Cables from two motors cross a steel deck between a cabinet and an opening in the deck, and people step there.

Along the cable run, from the machine's middle:
- the cabinet wall's outer face is at 270 mm, with a cable notch 56 wide and 33 high;
- the deck ends at 525 mm;
- M5 threads in the deck lie at 310 and 470 mm, 42 mm either side of the run.

Eight cables, the thickest 9 mm, reach 24.5 mm to each side and 25.5 mm high. At the outer end a rubber grommet, 56 wide, 34.5 high and 12 thick, must be pressed down by 1.5 mm to grip them. The cables come finished, with their plugs on, and cannot be threaded through.

A foot puts 900 N on it. Dusty halls, painted. 120 a year.

The cables are laid on the deck first, so the duct is a cover with an open underside: a hat section folded from 2 mm DC01 with four bends.

Inside it is 56 mm wide and 33 mm high, the same as the cabinet's notch. That leaves 3.5 mm beside the cables, and it presses the 34.5 mm grommet down by the 1.5 mm needed. Outside it measures 60 × 35 mm. A rim of 20 mm on each side lies flat on the deck and has two 5.5 mm holes over the M5 threads.

It is 242 mm long, from 1 mm off the cabinet wall to 12 mm short of the deck's edge.

A foot spreads over about 100 mm of length. The top then spans 56 mm, and 900 N bends it by 6.3 N m, or 95 MPa, which this steel bears without a dent. Laser and press brake need no special tools at 120 a year.

CAD program (CadQuery, mm):

```python
"""Cable duct. Its inner end is x = 0, 271 from the machine's middle, and it stands on the deck at z = 0."""

import cadquery as cq

WELL_IN = 525
SHEET, BEND_R = 2, 2
WIDE_AT = 270
DUCT_W, DUCT_H, DUCT_RIM, DUCT_FROM, DUCT_TO, DUCT_SCREWS = 60, 35, 20, WIDE_AT + 1, WELL_IN - 12, (310, 470)
DUCT_SCREW_Y = DUCT_W / 2 + 12
CLEAR = {3: 3.4, 4: 4.5, 5: 5.5, 6: 6.6, 8: 9}

OUT_R = BEND_R + SHEET

half = (
    cq.Workplane("YZ")
    # outer side
    .moveTo(0, DUCT_H)
    .lineTo(DUCT_W / 2 - OUT_R, DUCT_H)
    .tangentArcPoint((OUT_R, -OUT_R))
    .lineTo(DUCT_W / 2, SHEET + BEND_R)
    .tangentArcPoint((BEND_R, -BEND_R))
    .lineTo(DUCT_W / 2 + DUCT_RIM, SHEET)
    # inner side
    .lineTo(DUCT_W / 2 + DUCT_RIM, 0)
    .lineTo(DUCT_W / 2 - SHEET + OUT_R, 0)
    .tangentArcPoint((-OUT_R, OUT_R))
    .lineTo(DUCT_W / 2 - SHEET, DUCT_H - SHEET - BEND_R)
    .tangentArcPoint((-BEND_R, BEND_R))
    .lineTo(0, DUCT_H - SHEET)
    .close()
    .extrude(DUCT_TO - DUCT_FROM)
)
screw_holes = (
    cq.Workplane("XY")
    .pushPoints([(x - DUCT_FROM, DUCT_SCREW_Y) for x in DUCT_SCREWS])
    .circle(CLEAR[5] / 2)
    .extrude(SHEET)
)
duct = half.cut(screw_holes).mirror("XZ", union=True).clean()

result = duct
```
